A pump motor hangs by its flange from a bell housing, whose foot must be held above an oil tank. Two of these parts carry the foot, one on each side of the shaft. In mm, x runs along the shaft from the motor's flange toward the pump.
- The foot spans x 10 to 120 and reaches 155 to each side of the shaft. It is 15 thick, and its underside lies 20 above the tank.
- On each side two M12 x 30 screws pass through it at x 40 and 100, 135 from the shaft.
- The motor weighs 46 kg, with its centre about 200 behind the flange (x -200).
- The tank's top is an 8 mm steel plate, which these screws must not pierce.
- Oil mist and vibration, indoors.
- 600 a year, two per machine.

The overhanging motor tries to lift the foot's pump end. About the nearer screws that is 451 N x 240 / 60 = 1.8 kN, or 0.9 kN on each of the two far ones. The tank's plate is too thin for M12 threads and may not be drilled, so the threads go into a separate bar welded on top.

I saw it from 50 x 20 flat bar of S235, 120 mm long, and drill and tap two M12 holes through it. The screws enter 15 mm, which gives more than eight turns, and end 5 mm above the tank. The oil space stays closed.

The bar extends 5 mm past the foot at both ends and at its outer edge, so the foot's corners rest on it. The screws stand in the middle of its width.

The model, in FreeCAD:

```python
"""Motor rail. x starts at the motor's flange but runs away from the pump, so the bar lies at minus x; y starts at the line of the screws, z at the tank's top."""

import FreeCAD as App
import Part
from FreeCAD import Vector

UP = Vector(0, 0, 1)
SIDES = (-1, 1)  # the two sides of the shaft
MOTOR_RAIL_T = 20
BELL_FEET = [(x, s * 135) for s in SIDES for x in (-100, -40)]


def block(x0, x1, y0, y1, z0, z1):
    corner = Vector(min(x0, x1), min(y0, y1), min(z0, z1))
    return Part.makeBox(abs(x1 - x0), abs(y1 - y0), abs(z1 - z0), corner)


def boss(points, along, diameter, length):
    return [Part.makeCylinder(diameter / 2, length, Vector(*p), along) for p in points]


def drill(shape, points, along, diameter, depth):
    return shape.cut(boss(points, along, diameter, depth))


rail = block(-125, -5, -25, 25, 0, MOTOR_RAIL_T)
rail = drill(rail, [(x, 0, 0) for x, y in BELL_FEET if y > 0], UP, 12, MOTOR_RAIL_T)

result = rail
Part.show(result)
```
